This part carries a servo motor's stator and front bearing and bolts the motor to a gearbox. Distances run rearward from the mounting face.

- Gearbox: 82 mm square face, spigot 50 j6 x 2.5 mm, four M6 screws on a 95 mm circle, driven from behind.
- Shaft seal 30 x 7: from 1.5 mm.
- Bearing 40 x 12: 13 to 25 mm, with a 39.6 mm wave spring in 1.9 mm of room ahead of it.
- Steel stator stack, 72.1 mm outside with four half-round grooves 2 mm wide: 38 to 117.8 mm. Its front end winding is 68.6 mm across and 12 mm long.
- Rear housing: joint at 169.5 mm, 74 mm register 5 mm deep, four M4 screws at ±34.5 and ±22.5 mm from the axis.

It takes 8.1 N m from the stator and 611 N at the front bearing, conducts the heat away, and runs up to 100 K above room temperature. IP65. 20,000 a year.

One piece should hold spigot, bearing and stator in line, and 20,000 a year pays for a die. I die cast it in A380 and turn the seats from both ends.

The body is 81.6 mm wide, with four hollow corners that leave about 7.5 mm from each M6 screw's centre to the wall. There the wall is still 3.9 mm round the stator and 2.9 mm at the register.

The bore is 72 mm, so the heated housing shrinks onto the stack with 0.1 mm of grip. At 100 K aluminium outgrows the steel by about 0.07 mm, which leaves almost nothing. The bore's edge is therefore staked over the stack and into its four grooves.

The front bearing sits in a boss with four 3.6 mm ribs to the outer wall, and the room round it is cored out. The end winding lies just behind. Hollows 3 mm deep in the 8 mm flange thin it where the body's wall meets it at the hollow corners.

The part in CadQuery (millimetres):

```python
"""Main housing. The mounting face is z = 0 and Z points forward, to the shaft's tip, so places behind the face are negative. Behind the stator the bore's step is staked over the stack and into its grooves, so that it stays put when the heat eases the shrink fit"""

import math
import cadquery as cq

FRAME = 82
FLANGE_T = 8
FLANGE_R, FLANGE_EDGE = 7, 0.8
SPIGOT_D, SPIGOT_H = 50, 2.5
MOUNT_PCD, MOUNT_D = 95, 6.6
DRAFT = 1
LEAD_IN = 0.5
HOUSING_L = 169.5
BODY_W, CROWN_R = 81.6, 110  # across the crowned sides
NOTCH, NOTCH_R, NOTCH_DRAFT = 26.5, 7, 3  # hollow corners that lead a key to the mounting screws
RIDGE_R = 2
FLANGE_BLEND = 1
MARK_D, MARK_DEEP, MARK_END, MARK_Y = 6.5, 0.25, 16, 20  # ejector marks
TIE_X, TIE_Y = 34.5, 22.5  # the four screws of the rear housing
RECESS_OD, RECESS_ID, RECESS_AT = 44, 37, -3
SEAL_OD = 30
SEAL_W = 7
SEAL_AT = -1.5
WEB_HOLE, WEB_D, WEB_AT = 24, 32.4, -10.5
WAVE_H = 1.9
FRONT_OD = 40
FRONT_W = 12
FRONT_AT = -25
POCKET_AT, POCKET_D, BOSS_D = -4, 69.2, 46.4
CORE_DRAFT, BOSS_DRAFT = 0.55, 3
RIBS, RIB_T, RIB_H = 4, 3.6, 12
SAVER_R, SAVER_W, SAVER_SPAN, SAVER_DEEP = 40, 4.5, 28, 3
STATOR_D, STATOR_AT = 72, -38
RUN_IN_D = 73.2
REGISTER_D, REGISTER_L = 74, 5
PITCH = {2.5: 0.45, 3: 0.5, 4: 0.7, 5: 0.8}
TIE_THREAD = 10
SHEET_T, SHEETS = 0.35, 228  # thin, for 500 Hz at full speed
CLEATS, CLEAT_D = 4, 2  # grooves that line the sheets up in the stacking fixture, and take the stakes
STAKE_W, STAKE_OVER, STAKE_T, STAKE_DEEP = 4, 0.6, 0.5, 1.5
STACK_L = SHEETS * SHEET_T
STACK_END = STATOR_AT - STACK_L
MOUNT_HOLES = [(sx * MOUNT_PCD / 2 / math.sqrt(2), sy * MOUNT_PCD / 2 / math.sqrt(2)) for sx, sy in ((1, 1), (-1, 1), (-1, -1), (1, -1))]
TIE_HOLES = [(sx * TIE_X, sy * TIE_Y) for sx, sy in ((1, 1), (-1, 1), (-1, -1), (1, -1))]


def slope(degrees):
    return math.tan(math.radians(degrees))


def polar(radius, degrees):
    return radius * math.cos(math.radians(degrees)), radius * math.sin(math.radians(degrees))


def turned(*corners):
    """A round piece, revolved about Z: corners are (radius, z), or (radius, z, fillet)."""
    section = cq.Sketch().polygon([c[:2] for c in (*corners, corners[0])])
    for corner in corners:
        if len(corner) > 2:
            section = section.vertices(cq.NearestToPointSelector(corner[:2])).fillet(corner[2]).reset()
    return cq.Workplane("XZ").placeSketch(section).revolve(360, (0, 0), (0, 1))


def drilled(d, depth):
    """The depth of the core hole under a thread of that depth."""
    return depth + 3 * PITCH[d]


def tapped_hole(d, depth):
    """A blind thread below z = 0, with its core hole and the drill's point."""
    core, floor = (d - PITCH[d]) / 2, -drilled(d, depth)
    return turned((0, 0), (d / 2, 0), (d / 2, -depth), (core, -depth), (core, floor), (0, floor - core * slope(20)))


def crowned_body():
    """Four crowned sides and four hollow corners."""
    side = BODY_W / 2
    centre = CROWN_R - side
    corner = (math.sqrt(2 * CROWN_R**2 - centre**2) - centre) / 2  # where two crowns meet
    body = (
        cq.Workplane("XY")
        .moveTo(corner, -corner)
        .threePointArc((side, 0), (corner, corner))
        .threePointArc((0, side), (-corner, corner))
        .threePointArc((-side, 0), (-corner, -corner))
        .threePointArc((0, -side), (corner, -corner))
        .close()
        .extrude(-HOUSING_L)
    )
    lean = NOTCH - (FRAME - NOTCH) * slope(NOTCH_DRAFT)
    notch = (
        cq.Workplane("XY")
        .polyline([(NOTCH, NOTCH), (FRAME, lean), (FRAME, FRAME), (lean, FRAME)])
        .close()
        .extrude(-HOUSING_L)
    )
    for angle in range(0, 360, 90):
        body = body.cut(notch.rotate((0, 0, 0), (0, 0, 1), angle))
    body = body.edges("|Z").filter(lambda e: abs(abs(e.Center().x) - abs(e.Center().y)) > 1).fillet(RIDGE_R)
    return body.edges("|Z").filter(lambda e: abs(abs(e.Center().x) - abs(e.Center().y)) < 1).fillet(NOTCH_R)


def half_flange():
    """Half of the square flange's outline; its top and bottom fall away from the parting line."""
    half, edge = FRAME / 2, FRAME / 2 * (1 - slope(DRAFT))
    return (
        cq.Workplane("XY")
        .polyline([(0, half), (0, -half), (half, -edge), (half, edge)])
        .close()
        .extrude(-HOUSING_L)
        .edges("|Z and >X")
        .fillet(FLANGE_R)
    )


def housing_body():
    """The outside of the main housing, which parts on its YZ plane."""
    back = cq.Plane(origin=(FRAME / 2, 0, -FLANGE_T), xDir=(0, 1, 0), normal=(-slope(DRAFT), 0, 1))
    body = cq.Workplane(back).rect(3 * FRAME, 3 * FRAME).extrude(2 * FLANGE_T).union(crowned_body())
    body = (
        body.edges()
        .filter(lambda e: abs(back.toLocalCoords(e.positionAt(0.5)).z) < 0.01 and e.Length() < FRAME)
        .fillet(FLANGE_BLEND)
    )
    body = body.intersect(half_flange()).mirror("YZ", union=True)
    body = (
        body.faces()
        .filter(lambda f: f.BoundingBox().zmax > -1 and f.BoundingBox().zmin < -1)
        .edges()
        .filter(lambda e: e.BoundingBox().zlen < FLANGE_T / 2)
        .fillet(FLANGE_EDGE)
    )
    side = -(math.sqrt(CROWN_R**2 - MARK_Y**2) - CROWN_R + BODY_W / 2)
    for y in (-MARK_Y, MARK_Y):
        face = cq.Plane(origin=(side, y, -HOUSING_L / 2), xDir=(0, 0, 1), normal=(side + BODY_W / 2 - CROWN_R, y, 0))
        marks = (
            cq.Workplane(face)
            .workplane(offset=-MARK_DEEP)
            .rarray(HOUSING_L - 2 * MARK_END, 1, 2, 1)
            .circle(MARK_D / 2)
        )
        for mark in marks.vals():
            core = cq.Solid.extrudeLinear(cq.Face.makeFromWires(mark), cq.Vector(-1, 0, 0))
            body = body.cut(cq.Workplane(obj=core))
    return body


def housing_pocket():
    """The cored room round the front bearing's boss, with its ribs"""
    wall = POCKET_D / 2 + (POCKET_AT - STATOR_AT) * slope(CORE_DRAFT)
    root = BOSS_D / 2 + (POCKET_AT - FRONT_AT) * slope(BOSS_DRAFT)
    pocket = turned((0, FRONT_AT), (BOSS_D / 2, FRONT_AT, 1), (root, POCKET_AT, 1.5), (POCKET_D / 2, POCKET_AT, 1.5), (wall, STATOR_AT), (0, STATOR_AT))
    tip = RIB_T / 2 - RIB_H * slope(BOSS_DRAFT)
    rib = (
        cq.Workplane("YZ")
        .polyline([(RIB_T / 2, POCKET_AT), (-RIB_T / 2, POCKET_AT), (-tip, POCKET_AT - RIB_H), (tip, POCKET_AT - RIB_H)])
        .close()
        .extrude(FRAME / 2)
        .edges("|X and <Z")
        .fillet(0.8)
    )
    for k in range(RIBS):
        pocket = pocket.cut(rib.rotate((0, 0, 0), (0, 0, 1), 45 + k * 360 / RIBS))
    return pocket


def saver_outline(z, width):
    """A slot along an arc about Z."""
    inner, outer, end = SAVER_R - width / 2, SAVER_R + width / 2, SAVER_SPAN / 2
    return (
        cq.Workplane("XY", origin=(0, 0, z))
        .moveTo(*polar(outer, -end))
        .threePointArc((outer, 0), polar(outer, end))
        .tangentArcPoint(polar(inner, end), relative=False)
        .threePointArc((inner, 0), polar(inner, -end))
        .tangentArcPoint(polar(outer, -end), relative=False)
        .close()
        .val()
    )


def flange_saver():
    """A shallow cored hollow in the flange's face, where the ridges would make it too thick to cast"""
    floor_w = SAVER_W - 2 * (SAVER_DEEP + 1) * slope(2 * BOSS_DRAFT)
    return cq.Workplane(obj=cq.Solid.makeLoft([saver_outline(1, SAVER_W), saver_outline(-SAVER_DEEP, floor_w)]))


def spigot_recess():
    """The cored ring between the spigot and the seal's boss"""
    lean = (SPIGOT_H - RECESS_AT) * slope(2 * BOSS_DRAFT)
    return turned((RECESS_ID / 2 - lean / 2, SPIGOT_H), (RECESS_ID / 2 + lean / 2, RECESS_AT, 0.8), (RECESS_OD / 2 - lean, RECESS_AT, 0.8), (RECESS_OD / 2, SPIGOT_H))


FRONT_BORE = [(SEAL_OD / 2 + 0.3, SEAL_AT), (SEAL_OD / 2, SEAL_AT - 1), (SEAL_OD / 2, SEAL_AT - SEAL_W), (WEB_HOLE / 2, SEAL_AT - SEAL_W), (WEB_HOLE / 2, WEB_AT)]
BEARING_BORE = [(FRONT_OD / 2 + LEAD_IN, FRONT_AT), (FRONT_OD / 2, FRONT_AT + LEAD_IN), (FRONT_OD / 2, FRONT_AT + FRONT_W + WAVE_H), (WEB_D / 2, FRONT_AT + FRONT_W + WAVE_H)]
STATOR_BORE = [
    (REGISTER_D / 2 + 0.4, -HOUSING_L),
    (REGISTER_D / 2, 1.1 - HOUSING_L),
    (REGISTER_D / 2, REGISTER_L + 1 - HOUSING_L),
    (RUN_IN_D / 2, REGISTER_L + 2 - HOUSING_L),
    (RUN_IN_D / 2, STACK_END - 3),
    (STATOR_D / 2, STACK_END - 1),
    (STATOR_D / 2, STATOR_AT),
]


def housing_before_staking():
    housing = (
        housing_body()
        .union(turned((0, 0), (SPIGOT_D / 2, 0), (SPIGOT_D / 2, SPIGOT_H - LEAD_IN), (SPIGOT_D / 2 - LEAD_IN, SPIGOT_H), (0, SPIGOT_H)))
        .cut(spigot_recess())
        .cut(cq.Workplane("XY", origin=(0, 0, SEAL_AT)).circle((RECESS_ID + 1) / 2).extrude(SPIGOT_H - SEAL_AT))
        .cut(housing_pocket())
    )
    saver = flange_saver()
    for angle in range(45, 360, 90):
        housing = housing.cut(saver.rotate((0, 0, 0), (0, 0, 1), angle))
    housing = (
        housing.cut(turned((0, SEAL_AT), *FRONT_BORE, (WEB_D / 2, WEB_AT), *BEARING_BORE[::-1], (0, FRONT_AT)))
        .cut(turned((0, -HOUSING_L), *STATOR_BORE, (0, STATOR_AT)))
        .cut(cq.Workplane("XY").pushPoints(MOUNT_HOLES).circle(MOUNT_D / 2).extrude(-FLANGE_T - 2))
    )
    tie_hole = tapped_hole(4, TIE_THREAD).rotate((0, 0, 0), (1, 0, 0), 180)
    for x, y in TIE_HOLES:
        housing = housing.cut(tie_hole.translate((x, y, -HOUSING_L)))
    return housing


def cleat_places(z):
    return cq.Workplane("XY", origin=(0, 0, z)).polarArray(STATOR_D / 2, 0, 360, CLEATS)


housing = (
    housing_before_staking()
    .cut(cleat_places(STACK_END - STAKE_T).rect(RUN_IN_D - STATOR_D, STAKE_W).extrude(-3))  # the punch's marks
    .union(cleat_places(STACK_END).rect(2 * STAKE_OVER, STAKE_W).extrude(-STAKE_T))
    .union(cleat_places(STACK_END).circle(CLEAT_D / 2).extrude(STAKE_DEEP))
)

result = housing
```
